- Holds the geared motor that turns a robot's arm through a toothed belt, and lets the belt be tensioned.
- Datum: the motor's axis at its front face.
- Motor: 42 mm across, 71 mm long, 0.57 kg; centring pilot 25 mm across, four M3 threads on a 35 mm circle.
- The belt's middle runs 15 mm ahead of the motor's face.
- Frame: a flat aluminium beam, 57 mm behind the axis and parallel to it. It has two slots, 28 mm apart, for M4 screws, 13 mm back from the motor's face. They allow 5 mm of travel.
- The screws can be turned only from the beam's far side; the motor covers the near side.
- Belt pull: up to 250 N, at 30° to the beam's plane.
- 200 a year.

Belt pull reaches the beam across a 57 mm gap, and the motor hides the screws' near ends. An angle of 3.04 mm mild steel, laser cut, bent once and zinc plated, answers both.

The upright is 44 mm wide, just over the motor's width, with a 25.3 mm hole for the pilot and four 3.4 mm holes. The belt acts about 14 mm from the sheet's middle, so it bends the upright with 250 N × 14 mm = 3.5 N m. Between motor and bend that is about 50 MPa. The foot works harder. The pull's share along the beam, 250 N × cos 30° = 217 N, has the whole 57 mm as its lever and tips the foot sideways with 12.3 N m. The screws lie 8 and 36 mm from the edge it tips on, so the farther one takes about 330 N. The foot carries that over 14.5 mm to the upright: 4.7 N m on half its width, or about 140 MPa. Mild steel yields at 235 MPa, so it holds.

The foot is 24 mm long and turns back between motor and beam. Two M4 clinch nuts are pressed into it, 28 mm apart, so nobody has to hold a nut behind the motor. With the screws loose, the whole bracket slides along the beam's slots and takes the motor with it.

The part in CadQuery (millimetres):

```python
"""Stepper bracket. The origin is on the motor's axis, at the upright's face away from the motor; the motor's front face sits at z = 3.04. z runs back along the motor, x toward the beam."""

import cadquery as cq

SIDES = (1, -1)
STEEL = 3.04
CLEAR = {3: 3.4, 4: 4.5, 5: 5.5, 6: 6.6, 8: 9}
CLINCH_HOLE = {3: 4.2, 4: 5.4, 5: 6.4}
BEAM_Y = 30
SHOULDER_Y = 6
HOUSING_BACK = BEAM_Y - SHOULDER_Y
STEPPER_Y = -33
STEPPER_PCD = 35
STEPPER_PILOT = 25
STEPPER_FEET = (16, 14)


def stepper_bracket():
    reach = HOUSING_BACK - STEPPER_Y
    height = STEPPER_FEET[0] + 8
    outer = 2 * STEEL  # the bend's inner radius is the sheet's thickness

    return (
        cq.Workplane("XZ")
        .moveTo(-20, 0)
        .lineTo(reach - outer, 0)
        .tangentArcPoint((reach, outer), relative=False)
        .lineTo(reach, height)
        .lineTo(reach - STEEL, height)
        .lineTo(reach - STEEL, outer)
        .tangentArcPoint((reach - outer, STEEL), relative=False)
        .lineTo(-20, STEEL)
        .close()
        .extrude(22, both=True)
        .edges("(|Z and <X) or (|X and >Z)")
        .fillet(5)
        # the motor's pilot and screws
        .copyWorkplane(cq.Workplane("XY"))
        .circle(STEPPER_PILOT / 2 + 0.15)
        .cutBlind(STEEL)
        .copyWorkplane(cq.Workplane("XY"))
        .polarArray(STEPPER_PCD / 2, 45, 360, 4)
        .circle(CLEAR[3] / 2)
        .cutBlind(STEEL)
        # the clinch nuts in the foot
        .copyWorkplane(cq.Workplane("YZ", origin=(reach - STEEL, 0, 0)))
        .pushPoints([(v * STEPPER_FEET[1], STEPPER_FEET[0]) for v in SIDES])
        .circle(CLINCH_HOLE[4] / 2)
        .cutBlind(STEEL)
    )


result = stepper_bracket()
```
